A floor robot's side brush sweeps corners at 143 rpm. We need the piece that takes the drive from the last small gear to the brush hub. Heights in mm from the motor's face, down toward the floor.
- Small gear: 13 teeth, module 0.6, 20 degrees, shift +0.25, 18.6 from this axis, teeth at 9.3 to 13.9. Ratio 49 to 13.
- Above 9.3, another gear leaves only a radius of 3.4 round this axis.
- Bearings: a 5.3 hole in the case at 0 to 2, and a bush in the cover at 14.3 to 20.1, bore 7.25 narrowing to 7.13. Gear room radius 15.7.
- Hub: seat at 20.5, with a 4.9 square socket 2 deep; a 2.2 mm screw on the axis reaches back to 17.3.
- Torque 0.05 N m, 0.3 in a jam.
- Dust and hair at the lower end; 100,000 pieces a year.

Gear, shaft and brush post can be one acetal moulding, since acetal suits both the teeth and the plain bearings. That saves a steel shaft and a press fit.

The gear has 49 teeth with a shift of -0.25 and lies at 10.3 to 14.0, clear of the gear above and 0.3 from the cover. On one side a 5.2 journal tapers to 5.0 in the case's hole. It passes the neighbouring gear with 0.8 to spare.

On the other side a 7 mm post runs in the bush. It has the bush's draft, so the clearance stays at 0.26 along its length. It ends at 20.5 as the hub's seat. A 4.8 square, 2 long, drives the hub; 0.3 N m twists it with about 13 MPa.

The screw's hole goes 6.5 deep. From the other end a 2.6 core runs through journal and gear, so the middle is no thick lump; 1.7 of solid material separates the two holes.

CAD program (build123d, mm):

```python
"""Side brush gear. The side brush's last gear, in one with its post."""

import math
from build123d import *

DRAFT = 0.6
PILOT = 2.3
SMALL_PILOT = 1.75
SIDES = (1, -1)  # the two flanks of a tooth
TRAY = 13
MODULE = 0.6
BIG_TEETH = 49
SHIFT = 0.25
LAYERS = (2.5, 6.3, 10.3)
CASE_RIM = 14.3
COVER_T = 1.8
AXLE_D = 5
BRUSH_HUB_Z = (3.6, 8.6)
BRUSH_POST = 7
BRUSH_SQUARE = 4.8
COVER_TOP = CASE_RIM + COVER_T


def polar(r, angle, about=(0, 0)):
    return about[0] + r * math.cos(math.radians(angle)), about[1] + r * math.sin(math.radians(angle))


def discs(d, *centres):
    with BuildSketch() as s:
        with Locations(*(centres or [(0, 0)])):
            Circle(d / 2)
    return s.sketch


def rect(x0, x1, y0, y1, r=0):
    with BuildSketch() as s:
        with Locations(((x0 + x1) / 2, (y0 + y1) / 2)):
            RectangleRounded(abs(x1 - x0), abs(y1 - y0), r) if r else Rectangle(abs(x1 - x0), abs(y1 - y0))
    return s.sketch


def plate(w, h, at=(0, 0), r=0):
    return rect(at[0] - w / 2, at[0] + w / 2, at[1] - h / 2, at[1] + h / 2, r)


def outline(*corners):
    """A polygon; a corner (x, y, r) is rounded."""
    area = sum(a[0] * b[1] - b[0] * a[1] for a, b in zip(corners, corners[1:] + corners[:1]))
    with BuildSketch() as s:
        Polygon(*[c[:2] for c in corners[::1 if area > 0 else -1]], align=None)
        for x, y, r in (c for c in corners if len(c) > 2):
            fillet(s.vertices().sort_by_distance((x, y, 0))[0], r)
    return s.sketch


def teeth(module, count, shift):
    """Involute teeth, 20 degrees, thinned by 0.08 module; one tooth points along +x."""
    pressure = math.radians(20)
    base, tip, root = module * count / 2 * math.cos(pressure), module * (count / 2 + 1 + shift), module * (count / 2 - 1.25 + shift)
    involute = lambda a: math.tan(a) - a
    half = lambda r: math.degrees((math.pi / 2 + 2 * shift * math.tan(pressure) - 0.08) / count + involute(pressure) - involute(math.acos(min(base / r, 1))))
    with BuildLine() as tooth:
        for side in SIDES:
            ThreePointArc(*[polar(r, side * half(r)) for r in (root, (max(base, root) + tip) / 2, tip)])
        Line(polar(tip, -half(tip)), polar(tip, half(tip)))
        Line(polar(root, half(root)), polar(root, 360 / count - half(root)))
    return Face(Wire([edge.rotate(Axis.Z, 360 * k / count) for k in range(count) for edge in tooth.edges()]))


def prisms(sketches, z0, z1, draft=DRAFT, on=Plane.XY):
    """Sketches extruded from the height z0, where they have their size, to z1, narrowing by the draft."""
    faces = [f if f.normal_at().Z > 0 else -f for s in (sketches if isinstance(sketches, list) else [sketches]) for f in s.faces()]
    solids = [Solid.extrude_taper(f, (0, 0, abs(z1 - z0)), draft) if draft else Solid.extrude(f, (0, 0, z1 - z0)) for f in faces]
    return [on.offset(z0).location * (s if s.center().Z * (z1 - z0) > 0 else s.mirror(Plane.XY)) for s in solids]


def spun(profile, arc=360, start=0):
    """A profile of (radius, height) corners, revolved about z."""
    return Rot(0, 0, start) * Solid.revolve(Plane.XZ * outline(*profile).face(), arc, Axis.Z)


def pad(sketches, z0, z1, draft=DRAFT, on=Plane.XY):
    add(prisms(sketches, z0, z1, draft, on))


def pocket(sketches, mouth, floor, draft=DRAFT, on=Plane.XY):
    add(prisms(sketches, mouth, floor, draft, on), mode=Mode.SUBTRACT)


def slab(sketches, z0, z1, on=Plane.XY):
    """A pad too low to need draft."""
    pad(sketches, z0, z1, 0, on)


def remove(solids):
    add(solids, mode=Mode.SUBTRACT)


def pilots(centres, mouth, floor, d=PILOT, on=Plane.XY):
    """Holes for thread-forming screws, each with a lead-in."""
    way = math.copysign(0.4, floor - mouth)
    hole = spun([(0, mouth), (d / 2 + 0.3, mouth), (d / 2 + 0.04, mouth + way), (d / 2 + 0.04 - abs(floor - mouth) * 0.01, floor), (0, floor)])
    remove([on.location * Pos(x, y) * hole for x, y in centres])


end = TRAY + COVER_TOP - BRUSH_HUB_Z[0] - 3
with BuildPart() as gear:
    slab(teeth(MODULE, BIG_TEETH, -SHIFT), LAYERS[2], CASE_RIM - 0.3)
    pad(discs(AXLE_D + 0.2), LAYERS[2], 0.2)
    pad(discs(BRUSH_POST), CASE_RIM - 0.3, end - 2)
    slab(plate(BRUSH_SQUARE, BRUSH_SQUARE, r=0.5), end - 2, end)
    pocket(discs(2.6), 0.2, CASE_RIM)
    pilots([(0, 0)], end, end - 6.5, SMALL_PILOT)

result = gear.part
```
